This gear turns the outer mast tube of a toy helicopter at 12/26 of the speed of a nylon idler with 12 teeth (module 0.3, 20°, profile shift +0.3), whose axis is 5.66 mm away and whose teeth end 1.35 mm above the datum. The tube, 2.2 mm outside, comes down to 0.55 mm and must be held against 9.3 N mm when a rotor is blocked, while a 1 mm shaft turning the other way passes through and needs a bearing here. The rotors' lift, 0.4 N at most, arrives half through the tube and half from another gear's acetal hub at -0.3 mm, and leaves at an acetal frame face at 4.35 mm, inside a 4.2 mm recess that starts at 1.8 mm; a pinion passes beside it up to -0.75 mm.

Running against nylon, the gear is moulded in acetal, which also makes a good bearing for the steel shaft. The lift runs acetal on acetal, at the frame and at the other gear's hub, a pair that wears and squeaks when dry, so both faces are greased at assembly. It has 26 teeth with a profile shift of -0.3, which offsets the idler's and suits the 5.66 mm centres. The teeth run from -0.25 to 1.35 mm, 0.5 mm above the passing pinion.

A blocked rotor puts 9.3 / 3.9 = 2.4 N on one tooth. With a form factor of 0.3 that is 2.4 / (1.6 × 0.3 × 0.3) = 17 MPa, which acetal carries.

A 3.8 mm hub rises to 4.2 mm, leaving 0.15 mm of end play under the frame. Its bore is 0.065 mm smaller than the tube, a stretch of 3 %, over 3.35 mm below a short lead-in. Acetal relaxes, so the grip after ageing is to be tested. The tube stands on a 0.8 mm floor, and a 1.1 mm hole in that floor is the shaft's bearing.

CAD program (FreeCAD, mm):

```python
"""Tube gear."""

import math
import FreeCAD as App
import Part
from FreeCAD import Vector

MODULE, PRESSURE_ANGLE, BACKLASH = 0.3, 20, 0.06
OUTPUT_TEETH = 26
SHIFT = 0.3  # plus on the idler, minus on this gear
TUBE_GEAR_Z = (-0.25, 1.35)
TUBE_GEAR_TOP, TUBE_GEAR_FLOOR = 4.2, 0.8
PRESS = 0.065
BORE_LEAD = 0.15
TUBE_D = 2.2
SHAFT_BORE = 1.1
HUB_D = 3.6


def polar(radius, angle):
    return Vector(radius * math.cos(math.radians(angle)), radius * math.sin(math.radians(angle)), 0)


def gear_outline(teeth, shift=0.0, addendum=1.0):
    """Involute teeth, the first on +x."""
    angle = math.radians(PRESSURE_ANGLE)
    pitch = MODULE * teeth / 2
    base, tip, root = pitch * math.cos(angle), pitch + MODULE * (addendum + shift), pitch - MODULE * (1.3 - shift)

    def half_tooth(r):
        roll = math.acos(min(base / r, 1))
        at_pitch = (math.pi / 2 + 2 * shift * math.tan(angle)) / teeth - BACKLASH / 4 / pitch
        return math.degrees(at_pitch + math.tan(angle) - angle - math.tan(roll) + roll)

    start, step = max(base, root), 360 / teeth
    edges = []
    for middle in (k * step for k in range(teeth)):
        rising = [polar(r, middle - half_tooth(r)) for r in (start, (start + tip) / 2, tip)]
        falling = [polar(r, middle + half_tooth(r)) for r in (tip, (start + tip) / 2, start)]
        if root < start:
            edges.append(Part.LineSegment(polar(root, middle - half_tooth(root)), rising[0]).toShape())
        edges.append(Part.Arc(*rising).toShape())
        edges.append(Part.LineSegment(rising[-1], falling[0]).toShape())
        edges.append(Part.Arc(*falling).toShape())
        if root < start:
            edges.append(Part.LineSegment(falling[-1], polar(root, middle + half_tooth(root))).toShape())
        edges.append(Part.LineSegment(polar(root, middle + half_tooth(root)), polar(root, middle + step - half_tooth(root))).toShape())
    return Part.Face(Part.Wire(edges))


def bore_with_lead_in(diameter, mouth, depth):
    """A bore that starts at z = mouth and runs down by depth (up, if that is negative)."""
    lead = math.copysign(0.3, depth)
    direction = Vector(0, 0, -math.copysign(1, depth))
    cone = Part.makeCone(diameter / 2 + BORE_LEAD, diameter / 2, abs(lead), Vector(0, 0, mouth), direction)
    cylinder = Part.makeCylinder(diameter / 2, abs(depth - lead), Vector(0, 0, mouth - lead), direction)
    return cone.fuse(cylinder)


outline = gear_outline(OUTPUT_TEETH, -SHIFT).translated(Vector(0, 0, TUBE_GEAR_Z[0]))
gear = outline.extrude(Vector(0, 0, TUBE_GEAR_Z[1] - TUBE_GEAR_Z[0]))
hub = Part.makeCylinder(HUB_D / 2 + 0.1, TUBE_GEAR_TOP - TUBE_GEAR_Z[1], Vector(0, 0, TUBE_GEAR_Z[1]))
gear = gear.fuse(hub).removeSplitter()
gear = gear.cut(bore_with_lead_in(TUBE_D - PRESS, TUBE_GEAR_TOP, TUBE_GEAR_TOP - TUBE_GEAR_Z[0] - TUBE_GEAR_FLOOR))
gear = gear.cut(bore_with_lead_in(SHAFT_BORE, TUBE_GEAR_Z[0], -TUBE_GEAR_FLOOR))  # the shaft's lower bearing

result = gear.removeSplitter()
Part.show(result)
```
